The base plate for a petrol generator set, please; three a year. Datum: the centreline, and the front face of an upright 6 mm machine plate that is welded across the bed. Positions are x, y in mm, y forward.

Rubber mounts with M8 threads: (±334, -55) and (±246, 335). Engine feet, M10: (30, 35), (310, 35), (-20, 275), (360, 275); each front foot presses with 130 N, doubled on bumps. A brace for the machine plate stands at x -48 to -42, y 0 to 190. An air cooler sits on M5 screws at (-346, 247) and (-64, 247), with no room for nuts.

From below come generator cables round (-190, 139), a harness at (-115, 183) and an 8 mm fuel hose at (-30, 347). A 10 mm air hose drops from the cooler at (-140, 247). Oil drains near (170, 140). A drive belt runs from y -69 to -33 and wants air from below. Keep within x ±415 and y 368.

Four mounts carry everything, so the bed is a plate that spans between them. I use 6 mm S355, laser-cut and welded to the machine plate, which stiffens the rear edge.

The front edge has no such help. A front foot near the middle puts 260 N on it in a bump. At the left window's corner, where the strip is about 45 mm wide, that gives 23 N m / 270 mm³ = 86 MPa, against 355.

The left window passes the cables and the cooler's air hose, and the right one lets oil drain straight down. Between them a 140 mm strip carries the brace and the inner engine feet. A notch in the front edge clears the fuel hose.

At the rear, only two ears reach back to the mounts. The middle stops at y -20, so most of the belt's bay stays open below. The cooler's holes are tapped; the others are clearance holes.

CAD program (OpenSCAD, mm):

```openscad
// Engine bed. The machine plate's front face, y 0 in the brief, lies at y = ENGINE_FACE_Y = 2215 here; the bed's underside is z = 0.

$fn = 96;
eps = 0.1;

// clearance holes
CLEAR_8 = 9;
CLEAR_10 = 11;
TAIL_Y = 755;
HALF_TAIL = 705;
TAPER = 12.7;
PAD_IN = 53;
MOUNT_Y = [2160, 2550];
BED_T = 6;
ENGINE_FACE_Y = 2215;
ENGINE_X = 170;
COOLER = [240, 70, 160];
COOLER_AT = [-205, 2462];

// The outline that half and its image across x = 0 make.
function evenly(half) =
    concat(half, [for (i = [len(half) - 1 : -1 : 0]) [-half[i].x, half[i].y]]);

function span(size, middle = 0) = [middle - size / 2, middle + size / 2];

// Where the outer face of the chassis rail under the right mounts, or a line so far inside it, crosses y.
function rail_x(y, inward = 0) =
    HALF_TAIL - (y - TAIL_Y) * tan(TAPER) - inward / cos(TAPER);

BED_SCREWS = [for (side = [-1, 1], y = MOUNT_Y) [side * rail_x(y, PAD_IN), y]];
ENGINE_FEET = [for (side = [-1, 1], foot = [[140, -35], [190, -275]])
    [ENGINE_X + side * foot.x, ENGINE_FACE_Y - foot.y]];
COOLER_SCREWS = [for (x = span(COOLER.x + 42)) [x, 0]];

// A polygon with its outer and inner corners rounded to r.
module outline(points, r) {
    offset(r = -r) offset(delta = r)
        offset(r = r) offset(delta = -r)
            polygon(points);
}

module window(points, r) {
    translate([0, 0, -eps])
        linear_extrude(BED_T + 2 * eps)
            outline(points, r);
}

module holes(points, d) {
    for (p = points)
        translate([p.x, p.y, -eps])
            cylinder(d = d, h = BED_T + 2 * eps);
}

module bed() {
    difference() {
        linear_extrude(BED_T)
            outline(evenly([[200, 2195], [290, 2130], [365, 2130], [390, 2510], [280, 2575], [90, 2575], [60, 2545]]), 15);
        window([[-330, 2250], [-80, 2250], [-80, 2520], [-200, 2520], [-330, 2470]], 25);
        window([[60, 2265], [280, 2265], [280, 2450], [60, 2450]], 25);  // under the oil drain
        holes(BED_SCREWS, CLEAR_8);
        holes(ENGINE_FEET, CLEAR_10);
        holes([for (p = COOLER_SCREWS) COOLER_AT + p], 5);
    }
}

bed();
```
